I need the right-hand cheek of a palletizing robot's wrist, one per robot, 150 a year. It hangs on the wrist pivot, which is the datum (x forward, y up). A steel bush of 59.97 mm diameter must slide in its eye, since the bush clamps the pivot's bearings. The cheek's inner face is 72 mm from the middle plane. A cap sits on the bush at 104.75 mm, and mustn't touch the cheek.

A base plate, 24.4 mm thick with its underside at y = −63, joins the inner face from x = 56 forward. Some customers want the levelling rod on this side. It then pulls with up to 8 kN on an M16 screw at x = 125, y = 133. The eye itself carries up to 11 kN. The opposite cheek's eye must line up.

The cap allows up to 32.7 mm of thickness, so I use 31.75 mm S355 plate and keep 1 mm clear. That gives the bush a long guide, and the M16 thread two diameters. 11 kN on 60 × 31.75 mm is under 6 MPa.

The outline is a string drawn round four discs: 54 mm radius at the eye, which leaves a 24 mm wall, 30 mm round the M16 thread, and two small ones along the bottom. The lower edge lies at y = −63, level with the base plate, so there is a long straight joint to weld. Plasma cuts this thickness readily.

The 60 mm bore is finished after welding, in line with the opposite eye, because the bush has to slide and welding moves the cheeks. A 6.6 mm hole at x = 70, y = −20 holds the cheek on the mill. A groove 2 mm wide and 1 deep crosses the outer face.

The model, in FreeCAD:

```python
"""Bush cheek, about the wrist pivot. z = 0 is its inner face, 72 mm to the right of the robot's middle plane, and z runs outward."""

import math
import FreeCAD as App
import Part
from FreeCAD import Vector

T32 = 31.75
LEAD_IN = 0.8
METRIC = {6: (1, 6.6, 11, 10, 5)}


def toward(point, length, angle):
    return Vector(point[0] + length * math.cos(math.radians(angle)), point[1] + length * math.sin(math.radians(angle)), 0)


FRONT_LEVER = (125, 133)
SEAL_D = 60
CHEEK_FRONT = 155
CHEEK_R = 54
CHEEK_UNDER = -63
CHEEK_HOLE = (70, -20)
CHEEK_SEAM, SEAM_W, SEAM_DEPTH = ((10, 112), (165, 52)), 2, 1  # across the right cheek, under its lever


def wrap(*discs):
    """The outline of a string drawn anticlockwise round discs (x, y, radius)."""
    pairs = list(zip(discs, discs[1:] + discs[:1]))
    normals = [math.degrees(math.atan2(b[1] - a[1], b[0] - a[0]) - math.acos((a[2] - b[2]) / math.dist(a[:2], b[:2]))) for a, b in pairs]
    edges = []
    for k, (a, b) in enumerate(pairs):
        start, sweep = normals[k - 1], (normals[k] - normals[k - 1]) % 360
        edges.append(Part.Arc(toward(a, a[2], start), toward(a, a[2], start + sweep / 2), toward(a, a[2], normals[k])).toShape())
        edges.append(Part.LineSegment(toward(a, a[2], normals[k]), toward(b, b[2], normals[k])).toShape())
    return Part.Face(Part.Wire(edges))


def drilled(diameter, depth, place=(0, 0)):
    return Part.makeCylinder(diameter / 2, depth, Vector(*place, T32 - depth))


def make_cheek(bore):
    tip = CHEEK_FRONT - FRONT_LEVER[0]
    outline = wrap((0, 0, CHEEK_R), (30, CHEEK_UNDER + 20, 20), (CHEEK_FRONT - 6, CHEEK_UNDER + 6, 6), (*FRONT_LEVER, tip))
    cheek = outline.extrude(Vector(0, 0, T32))
    cheek = cheek.cut(drilled(bore, T32))
    cheek = cheek.cut(drilled(16, T32, FRONT_LEVER))
    cheek = cheek.cut(drilled(METRIC[6][1], T32, CHEEK_HOLE))  # holds it on the mill
    rims = [e for e in cheek.Edges if isinstance(e.Curve, Part.Circle) and e.isClosed() and abs(e.Curve.Radius - bore / 2) < 0.01]
    cheek = cheek.makeChamfer(LEAD_IN, rims)
    seam = wrap(*[(*end, SEAM_W / 2) for end in CHEEK_SEAM])
    seam.translate(Vector(0, 0, T32))
    return cheek.cut(seam.extrude(Vector(0, 0, -SEAM_DEPTH)))


result = make_cheek(SEAL_D)
Part.show(result)
```
